- Holds the stator of a small joint motor in line behind its reducer, in a walking exoskeleton.
- Depths count from the face that meets the joint's housing.
- Twelve M3 screws on 84 mm, the first at 15 degrees, come through the housing and reach 6 mm in.
- Reducer body, 74 mm across, stands 5.5 mm into the can.
- Stator: 70 mm across, bonded, stack from 12 to 22 mm; windings 66 mm across, 5 mm further.
- Rotor: 49.8 mm in a 51 mm stator bore, carried by the reducer alone. Its 44 mm hub reaches 30 mm deep.
- Encoder and circuit board, 68 mm across, stand at 32 mm on three M3 at radius 30 (60, 180 and 300 degrees); motor leads pass at 0 degrees.
- A cover leaves 103 mm across, and 97 mm at the deep end. At the hip, the joint's housing also reaches 8 mm down beside the can at 0 degrees, 49 mm from the axis.
- Torque 2.1 N m; the motor's heat must get out.
- 200 a year.

The air gap is only 0.6 mm a side and the rotor hangs on the reducer, so the stator has to be true to the reducer's body. Both seats, 74 mm and 70.04 mm, are turned in one chucking. Aluminium 6061-T6 also leads the heat from the stack to the housing.

The flange is 95 mm wide and 14 mm long, with threads 9 mm deep. Behind it the body drops to 79 mm, a wall of 4.5 mm round the stator. The stack stands on a step at 22 mm, and a 66.8 mm recess behind it gives the windings 0.5 mm of room at the end.

The floor is 4.5 mm thick, enough for the encoder's short M3 screws. Its 46 mm hole clears the turning hub by 1 mm a side. The bond hardly works: 2.1 N m at 35 mm radius is 60 N over 2,200 mm². The small holes are drilled on a jig.

The part in CadQuery (millimetres):

```python
"""Motor can. The face that meets the joint's housing is at z = -20, and depths run from there toward -z."""

import cadquery as cq

LEAD_IN, SLIP = 0.4, 0.04  # chamfer of a seat; play of a pilot or a bonded seat
SMALL = dict(od=95, pcd=84, flange_m=3, body=74, depth=25.5)
FLANGE_BOLTS = 12
STATOR = 70
WINDING = 66
WINDING_H = 5
BOARD_BOLTS = 30
RING_T = 20
CAN_FLANGE, CAN_R, CAN_STACK_Z, CAN_END, CAN_HOLE = 8, 39.5, -42, -52, 46


def can_profile():
    top, spigot, floor, c = -RING_T, -SMALL["depth"] - 1.5, CAN_STACK_Z - WINDING_H - 0.5, LEAD_IN
    body, bore = SMALL["body"] / 2, (STATOR + SLIP) / 2
    return [(CAN_HOLE / 2, CAN_END), (CAN_R - 1, CAN_END), (CAN_R, CAN_END + 1), (CAN_R, top - CAN_FLANGE - 6), (SMALL["od"] / 2, top - CAN_FLANGE - 6),
            (SMALL["od"] / 2, top), (body + c, top), (body, top - c), (body, spigot),
            (bore + c, spigot), (bore, spigot - c), (bore, CAN_STACK_Z), (WINDING / 2 + 0.4, CAN_STACK_Z), (WINDING / 2 + 0.4, floor), (CAN_HOLE / 2, floor)]


top_plane = cq.Workplane("XY", origin=(0, 0, -RING_T))
end_plane = cq.Workplane("XY", origin=(0, 0, CAN_END))

can = (
    cq.Workplane("XZ")
    .polyline(can_profile()).close()
    .revolve(360, (0, 0, 0), (0, 1, 0))
    .copyWorkplane(top_plane)
    .polarArray(SMALL["pcd"] / 2, 180 / FLANGE_BOLTS, 360, FLANGE_BOLTS)
    .circle(SMALL["flange_m"] / 2)
    .cutBlind(-(CAN_FLANGE + 1))
    .copyWorkplane(end_plane)
    .polarArray(BOARD_BOLTS, 180, 360, 3)
    .circle(3 / 2)
    .cutBlind(CAN_STACK_Z - CAN_END)
    .copyWorkplane(end_plane)
    .pushPoints([(BOARD_BOLTS, 0)])
    .circle(6.5 / 2)
    .cutBlind(CAN_STACK_Z - CAN_END)  # phase leads
)

result = can
```
